A corkscrew's lever should turn with steady friction, the same on every tool, with no adjusting. Two bushes per tool set this: 100,000 a year.

Datum: the handle's mid-plane, where the two bushes meet end to end. The handle's nose is 6.0 mm thick, with a 4.3 mm hole that turns on the bushes. On each side lies a wave washer, 4.3 mm bore, 9 mm outside, 0.5 mm thick and at least 1.0 mm high when free; it should work at 0.75 mm. The lever's ears have their inner faces 5.7 mm from the datum, and a 2.9 mm rivet clamps them hard on the bushes.

The ears are pushed on sideways, over bushes that the free washers still hold out by 0.25 mm or more. Each bush carries 265 N across its axis at worst. Wine and water get in.

The length does the work. The bush is 5.7 mm long, so two of them end to end fill the space between the ears, and the rivet can be set hard without touching the friction. A flange begins 3.75 mm from the inner end, 0.75 mm outside the nose, which is the washer's working height.

The gap alone wouldn't make the friction the same on every tool. To DIN 137 B this washer may be 1.0 to 2.0 mm high when free, so the gap would press it down by 0.25 to 1.25 mm, and it might push five times as hard on one tool as on another. The washers' designer is therefore asked to order them to a free height of 1.4 ± 0.1 mm: pressed down by 0.55 to 0.75 mm, they push alike within about 15%.

The barrel is 4.2 mm across, 0.1 mm under its hole, and its 3.0 mm bore takes the rivet. It bears on the nose with 265 / (4.2 × 3) = 21 MPa. The flange is 9 mm across, to cover the whole washer.

A 1.2 mm chamfer on the flange's outer edge lets the ear ride up and press the washer down as the lever goes on. A 2.0 mm washer would hold the bush out by 1.25 mm, and the ear would butt against the flange's side, 0.05 mm below the chamfer; at 1.5 mm, the most to be ordered, the bush stands out by 0.75 mm and the ear meets the chamfer.

The bush is headed cold from 304 wire and pierced. Its inner end is then ground, because the length sets the gap.

The model, in CadQuery:

```python
"""Lever bush. From the handle's middle to the ear; the chamfer leads the ear on and presses the wave washer down."""

import cadquery as cq

SHEET = 1.5  # liners and links
STRIP = 3  # back spring and blade, as blanked
CORE = STRIP + 2 * SHEET
PLAY = 0.1  # of a rivet or bush in its hole
LEVER_HOLE, RIVET_HOLE = 4.3, 3
LINK_WIDTH = 14.4
WAVE_GAP, BUSH_CHAMFER = 0.75, 1.2  # both suit wave washers ordered 1.3 to 1.5 high when free
WAVE_DIAMETER = 9

seat, top = CORE / 2 + WAVE_GAP, LINK_WIDTH / 2 - SHEET

result = (
    cq.Workplane("XY")
    .circle((LEVER_HOLE - PLAY) / 2)
    .extrude(top)
    .union(
        cq.Workplane("XY", origin=(0, 0, seat))
        .circle(WAVE_DIAMETER / 2)
        .extrude(top - seat)
        .faces(">Z")
        .chamfer(BUSH_CHAMFER)
    )
    .cut(cq.Workplane("XY").circle(RIVET_HOLE / 2).extrude(top))
)
```
